One fastener holds a valve's whole actuator on its bonnet. Please design it.

- The bonnet's neck is threaded M36 × 1.5, from 4 to 21 mm above the yoke's seat.
- The yoke's foot round the neck is 8.5 mm thick, with a 36.3 mm hole and a flat top 52 mm across.
- At 21 mm starts a packing nut, 34 mm across its corners. The part must pass over it.
- The actuator pulls upward with 2.1 kN at worst.
- A fitter tightens it inside the yoke's frame, reaching in from front or back between legs about 87 mm apart. There is no room to swing a large spanner all the way round.
- It is exposed to damp and washdown, and has to come undone after years.
- 3,000 a year.

A hexagon nut for M36 would need a spanner of over 50 mm, with no room to swing it. I make a round nut with six notches, turned by a hook spanner or a drift, which finds a new notch every 60°.

It is 50 mm across, so it bears within the foot's 52 mm flat. At 6 mm thick it ends 14.5 mm above the seat and leaves 6.5 mm under the packing nut. Thread shear is low: 2,100 N over about 330 mm² is 6 MPa.

The notches are 8 mm wide and 3.5 mm deep, which leaves 3.5 mm of metal outside the thread. Their corners are rounded, as casting asks.

I investment cast it in 304, so the notches cost no milling, then turn the faces and thread on a lathe. Stainless won't rust onto the neck, but it can gall, so the thread gets anti-seize paste at assembly.

The part in OpenSCAD (millimetres):

```openscad
// Drive nut. z = 0 is its underside, which lies on the yoke's foot, 8.5 mm above the yoke's seat.

$fn = 96;

neck_d = 36;
drive_d = 50;
drive_t = 6;
drive_notches = 6;
notch_w = 8;
notch_depth = 3.5;
notch_r = 1.5;

module notches() {
    for (i = [0 : drive_notches - 1])
        rotate(i * 360 / drive_notches)
            translate([drive_d / 2, 0])
                offset(r = notch_r)
                    offset(delta = -notch_r)
                        square([2 * notch_depth, notch_w], center = true);
}

module nut() {
    linear_extrude(height = drive_t)
        difference() {
            circle(d = drive_d);
            circle(d = neck_d);
            notches();
        }
}

nut();
```
